- Job: closes the crescent-shaped gap under a robot's front panel with a smooth hollow, so that nobody sees or reaches inside.
- Datum: the robot's upright axis, heights from the floor.
- Front shell: 3 mm thick, its inside about 169 ahead of the axis at the gap's foot. The edge of its opening is lowest at 426; half width 98 at 481 and 110 at 535.
- Panel: its foot is lowest at 497; half width 61 at 505 and 98 at 535. Its side wall runs from 121 to 94 ahead of the axis. The sizes hold at 94; from there the wall draws in by 3° toward the front, and ahead of 121 it rounds over, with a radius of 24 at the sides, and 24 deep and 46 high at the foot. The panel is put in from the front, after the shell. Keep a 1 mm seam to it.
- Light strips: 6 mm wide, along the inside of the opening's edge on both sides, from 480 up.
- The shell can be reached from behind before assembly.
- Liquid must run out, not in. Wiped daily.
- 200 a year.

The gap is 71 mm high in the middle and its two edges lie at different depths, so the piece must curve in both directions. I form it from ABS sheet and rout its edge. The bowl narrows steadily toward the rear, so it leaves the tool without undercuts.

It is fixed from behind: a flange follows the shell's inside with 0.1 mm for glue and laps 10 mm below the opening's edge. The joint is hidden, and the shell's cut edge stays the visible line. The bowl leaves the flange over a 3.5 mm radius, which keeps the sheet from thinning at a sharp corner.

From there the floor sweeps up by about 70 mm and back by about 50 mm until it meets the panel's side wall. It falls forward everywhere, so a spill runs out. The rear edge is routed 1 mm outside the panel's own surface, on a five-axis router, as the cut leans with that surface. The outline of the panel's rear edge plus 1 mm would be simpler to cut. But the panel is smaller further forward, where the two meet, so the seam would be 2 mm in the middle and about 3 mm toward the ends, not the 1 mm asked for. The panel's rear edge, its widest, is up to about 1.5 mm too wide to pass the cut straight from the front. So the panel must be put in 5 mm high, before the cover above it is on, and lowered once its rear edge is behind the cut. As the cut widens upward, the raised panel clears it by about 0.5 mm or more. A wall of 2.5 mm is enough, as the piece carries only a wiping hand. It runs up to 555 mm, where the slot between light strip and panel has narrowed to about 4 mm; further up it narrows on, to about 2 mm. If the piece ended at 535 mm, a slot of about 7 mm would stay open just above: a child's fingertip would fit in, and one could see inside.

The model, in build123d:

```python
"""Scoop. Its flange is bonded behind the front shell."""

import functools
import math
from build123d import *

WALL = 3  # large formed covers
THIN = 2.5
SEAM = 1
BOND = 0.1
COLUMN = [
    (202, 254, 254, 254, 2.0, 0),
    (292, 214, 214, 214, 2.0, 0),
    (382, 184, 183, 185, 2.15, 0),
    (472, 165, 160, 165, 2.45, 0),
    (562, 155, 146, 152, 2.8, 0),
    (652, 151, 139, 144, 3.1, 0),
    (742, 149, 136, 139, 3.3, 0),
    (832, 147, 135, 136, 3.4, 0),
    (922, 144, 134, 134, 3.4, 0),
    (1012, 140, 133, 133, 3.4, 0),
    (1102, 136, 132, 132, 3.4, 0),
    (1192, 132, 131, 131, 3.4, 5),
    (1282, 129, 131, 131, 3.4, 24),
    (1372, 127, 131, 131, 3.4, 66),
    (1462, 126, 131, 131, 3.4, 135),
    (1552, 126, 131, 131, 3.4, 205),
]
COLUMN_DRAFT = 1.4  # degrees for each step of fullness over a circle
FRONT_ROWS = 13  # rows that the front half uses
COLLAR_U = (362, ((400, 13), (62, 74)))
OPENING_U = (426, ((200, 14), (68, 62), (1100, 14)))
SHIELD_U = (497, ((220, 16), (62, 64), (1240, 10)))
SHIELD_Y, SHIELD_BACK, SHIELD_SIDE, SHIELD_FOOT, SHIELD_DRAFT = -145, -94, 24, 46, 3
WAIST_Z = 937  # where the panel ends
SCOOP = ((-186, 1.5, -2), (-169, 1.5, 1), (-152, 2, 9), (-136, 4, 23), (-122, 10, 42), (-112, 24, 60))  # y, inset, lift
SCOOP_TOP, SCOOP_LAP, SCOOP_EDGE = 555, 10, 3.5


def across(y):
    """The upright plane at y; it faces forward."""
    return Plane.XZ.offset(-y)


def tan(degrees):
    return math.tan(math.radians(degrees))


def keep(x=(-400, 400), y=(-400, 400), z=(0, 1600), mode=Mode.INTERSECT):
    """A box between limits: trims the piece in hand, or adds to it or cuts it by mode."""
    with Locations((min(x), min(y), min(z))):
        Box(max(x) - min(x), max(y) - min(y), max(z) - min(z), align=Align.MIN, mode=mode)


def u_outline(shape, top, inset=0, lift=0):
    bottom, arcs = shape
    with BuildSketch() as outline:
        with BuildLine():
            at, way = Vector(0, bottom + inset + lift), Vector(1, 0)
            for radius, angle in arcs:
                arc = JernArc(at, way, radius - inset, angle)
                at, way = arc @ 1, arc % 1
            corner = (at.X + way.X / way.Y * (top - at.Y), top)
            Line(at, corner)
            mirror(about=Plane.YZ)
            Line(corner, (-corner[0], top))
        make_face()
    return outline.face()


def shield_body(inset):
    """The panel as a solid, inset from its skin."""
    side, foot, run = SHIELD_SIDE - inset, SHIELD_FOOT - inset, 20
    knee = SHIELD_Y + SHIELD_SIDE
    lean = (SHIELD_BACK - knee) * tan(SHIELD_DRAFT)
    top = WAIST_Z + 40
    with BuildPart() as body:
        edge = []
        for angle in (SHIELD_DRAFT, *range(13, 91, 11)):
            drawn_in = 1 - math.cos(math.radians(angle))
            y = knee - side * math.sin(math.radians(angle))
            edge.append(across(y) * u_outline(SHIELD_U, top, inset + lean + side * drawn_in, (foot - side) * drawn_in))
        loft(edge)
        loft([across(SHIELD_BACK + run) * u_outline(SHIELD_U, top, inset - run * tan(SHIELD_DRAFT)), edge[0]])
    return body.part


def column_row(row, side, steps=20):
    """Points round the front (-1) or rear (1) half of a row, running on past the parting."""
    z, half, front, rear, n, lean = row
    depth, draft = front if side < 0 else rear, tan(COLUMN_DRAFT * (n - 2))
    points = []
    for k in range(steps + 1):
        c, s = math.cos(math.pi * k / steps), abs(math.sin(math.pi * k / steps))
        r = (abs(c) ** n + s**n) ** (-1 / n)
        points.append(Vector((half - draft * depth * r * s) * r * c, side * depth * r * s - lean, z))
    return [points[0] * 2 - points[1], *points, points[-1] * 2 - points[-2]]


@functools.cache
def column(side, inset=0):
    """Half of the column as one loft, inset from the skin by an even wall."""
    rows = [column_row(row, side) for row in (COLUMN[:FRONT_ROWS] if side < 0 else COLUMN)]
    sections = []
    for j, row in enumerate(rows):
        points = []
        for k, point in enumerate(row):
            along = row[min(k + 1, len(row) - 1)] - row[max(k - 1, 0)]
            up = rows[min(j + 1, len(rows) - 1)][k] - rows[max(j - 1, 0)][k]
            normal = along.cross(up).normalized() * side
            points.append(point - Vector(normal.X, normal.Y) * (inset / (1 - normal.Z**2)))
        curve = Edge.make_spline(points, parameters=list(range(len(points))))
        sections.append(Face(Wire([curve, Edge.make_line(points[-1], points[0])])))
    with BuildPart() as body:
        loft(sections)
    return body.part


def formed(body, wall, **limits):
    """A cover as it leaves the forming tool, with its rim trimmed."""
    with BuildPart() as cover:
        add(body(0))
        add(body(wall), mode=Mode.SUBTRACT)
        keep(**limits)
    return cover.part


def scoop_body(wall):
    """The inside of the front shell, with the bowl sunk in it."""
    with BuildPart() as bowl:
        loft([across(y + wall * k / 5) * u_outline(OPENING_U, 900, inset - wall * math.sqrt(1 - (k / 5) ** 2), lift) for k, (y, inset, lift) in enumerate(SCOOP)])
    with BuildPart() as body:
        add(column(-1, WALL + BOND + wall))
        keep(z=(COLLAR_U[0], SCOOP_TOP + 20))
        add(bowl.part, mode=Mode.SUBTRACT)
        skin = body.faces().sort_by(SortBy.AREA)[-1]
        fillet(skin.edges().filter_by(lambda edge: edge.bounding_box().max.Y < SCOOP[-1][0]), SCOOP_EDGE - wall)
    return body.part


with BuildPart() as scoop:
    add(formed(scoop_body, THIN, y=(-300, SCOOP[-1][0] + THIN), z=(OPENING_U[0] - SCOOP_LAP, SCOOP_TOP)))
    add(shield_body(-SEAM), mode=Mode.SUBTRACT)  # the seam follows the panel's own surface

result = scoop.part
```
